In a prosthetic knee with a hydraulic damper, this pin joins the damper's rod to the knee head. The rod ends in an eye 12 mm wide, with a PTFE-lined bush of 8 mm bore, centred on the knee's middle plane. On each side of it stands an aluminium lug, from 6.2 to 15.5 mm off that plane, bored 8 mm. Outside the lugs a shoulder of the head comes within 6.5 mm of the pin's axis, and the frame's cheeks pass at 20.6 mm from the middle. The damper loads the eye with up to 9.8 kN across the pin and nothing along it, and the eye swings at every step. Sweat and splashes can reach the joint, and service must be able to take it apart. Quantity: 2,000 a year.

Shear is modest: 9.8 kN over two sections of 8 mm is 98 MPa. Bending decides. Each lug takes 4.9 kN at a lever of about 4.65 + 0.2 + 3 = 7.85 mm, so the pin sees 38.5 N m, or some 770 MPa. Tempered stainless bar yields near 600, so the pin is turned from stainless 420 and then hardened. Hardness also suits the lined bush, which wants a smooth, wear-resistant partner. It is ground to 7.98 mm for that.

With no load along the axis, two spring clips are enough, and they come off without a press. Their grooves are 6 mm in diameter and stand 31.1 mm apart inside, which leaves 0.05 mm beside each lug. The clips reach 6 mm from the axis and so pass the head's shoulder. With 1.8 mm of metal outside each groove the pin is 36.2 mm long, and stays 2.5 mm clear of each cheek.

The part in FreeCAD (millimetres):

```python
"""Upper pin."""

import FreeCAD as App
import Part
from FreeCAD import Vector

EDGE = 0.5  # lead-in chamfers
HEAD_LUGS_W = 31
PIN_D = 8
CLIP_GROOVE_D = 6
CLIP_T = 0.7
PIN_END = 1.8

UPPER_GRIP = HEAD_LUGS_W / 2 + 0.05
PIN_TURNED, CLIP_GROOVE_W = PIN_D - 0.02, CLIP_T + 0.05
grip = UPPER_GRIP

r, half = PIN_TURNED / 2, grip + CLIP_GROOVE_W + PIN_END
pin = Part.makeCylinder(r, 2 * half, Vector(0, 0, -half))
pin = pin.makeChamfer(EDGE, [e for e in pin.Edges if isinstance(e.Curve, Part.Circle)])

for z in (-grip - CLIP_GROOVE_W, grip):
    groove = Part.makeCylinder(r + 1, CLIP_GROOVE_W, Vector(0, 0, z))
    core = Part.makeCylinder(CLIP_GROOVE_D / 2, CLIP_GROOVE_W + 2, Vector(0, 0, z - 1))
    pin = pin.cut(groove.cut(core))

result = pin
Part.show(result)
```
